On a gear's input shaft, a flexible bearing pushes up to 160 N toward a ball bearing 2 mm away. This part fills that gap, turns with the shaft and passes the thrust on.

Measure from the flexible bearing's face, z = 0. The shaft there is at most 30.011 mm across, with a 0.5 mm fillet at z = 0. The flexible bearing's inner ring is oval: its bore lies 18.2 mm from the axis at the long ends and 17.4 mm at the short, with 0.4 mm corners. Its cage begins at 40.7 mm diameter and must stay free.

The ball bearing's face is at z = 2. Its inner ring is 34.2 mm outside; its outer ring, 37.8 mm inside, does not turn with the shaft. Grease all round. Yearly need: 2,000.

Two faces with different neighbours decide this ring. Toward the flexible bearing it must reach past the oval bore's long ends, so it is 38.5 mm across there. That leaves about 0.3 mm of contact at the long ends, after both parts' corners, and more than 1 mm at the short ones.

At that diameter it would rub the ball bearing's outer ring. After 1.5 mm it therefore steps down to 33.5 mm, and only this 0.5 mm high land touches the inner ring.

The bore is 30.05 mm, an easy slide over the shaft, and a 0.6 mm chamfer clears the shaft's fillet.

It is turned from 42CrMo4 tube and parted off. Both faces are then ground parallel, because a wedge would tilt the bearings. The load is light: on the smaller contact, toward the flexible bearing, 160 N on about 90 mm² is 1.8 MPa.

The part in build123d (millimetres):

```python
"""Cam collar. Keeps the flexible bearing in its place on the shaft, and passes its thrust, up to 160 N, to the ball bearing's inner ring."""

from build123d import *

SHAFT_D = 30
SEAL_SUNK = 0.5  # a shaft seal is pressed home on its seat's floor, and then lies so far under the cover's face
EDGE = 0.3
BEARING_W = 7
WAVE_W = 8
SEAL_W = 4
SEAL_SEAT = SEAL_W + SEAL_SUNK
SHIM_T = 0.5
WEB_T = 1
LARGE_PLATE = 4
SMALL_H = 9
SMALL_SKIRT = 2
BOSS_H = 7
FLEX_L = 29.5
FLANGE_T = 2
WAVE_BELOW_RIM = 0.5
BALL_ROW = FLEX_L - WAVE_BELOW_RIM - WAVE_W / 2
SPLINE_W = 7
INNER_W = 19
INNER_AHEAD = 2
SHOULDER_D = 33.5
COLLAR_D = 38.5
COLLAR_W = 1.5
COLLAR_BORE = SHAFT_D + 0.05
COLLAR_EDGE = 0.6
AT_FLEX = LARGE_PLATE
AT_OUTER = AT_FLEX + FLANGE_T
AT_INNER = AT_OUTER + INNER_AHEAD
AT_SPLINE = AT_INNER + INNER_W
AT_SMALL = AT_SPLINE + SPLINE_W
SMALL_PLATE = SMALL_H - SMALL_SKIRT
BOSS_TOP = SMALL_PLATE + BOSS_H
AT_END = AT_SMALL + BOSS_TOP
AT_WAVE = AT_FLEX + BALL_ROW - WAVE_W / 2
AT_SHIM = AT_END - SEAL_SEAT - WEB_T - SHIM_T
AT_FRONT_BEARING = AT_SHIM - BEARING_W
COLLAR_L = AT_FRONT_BEARING - AT_WAVE - WAVE_W


def half_section(*corners):
    """Half of a round piece's section, from corners (diameter, z); a third number is a chamfer, or a radius if it is negative."""
    with BuildSketch() as section:
        Polygon(*[(c[0] / 2, c[1]) for c in corners], align=None)
        for d, z, size in [c for c in corners if len(c) == 3]:
            corner = section.vertices().sort_by_distance((d / 2, z, 0))[0]
            if size > 0:
                chamfer(corner, size)
            else:
                fillet(corner, -size)
    return Plane.XZ * section.sketch


with BuildPart() as collar:
    revolve(half_section(
        (COLLAR_BORE, 0, COLLAR_EDGE), (COLLAR_D, 0, EDGE), (COLLAR_D, COLLAR_W), (SHOULDER_D, COLLAR_W), (SHOULDER_D, COLLAR_L), (COLLAR_BORE, COLLAR_L)), Axis.Z)

result = collar.part
```
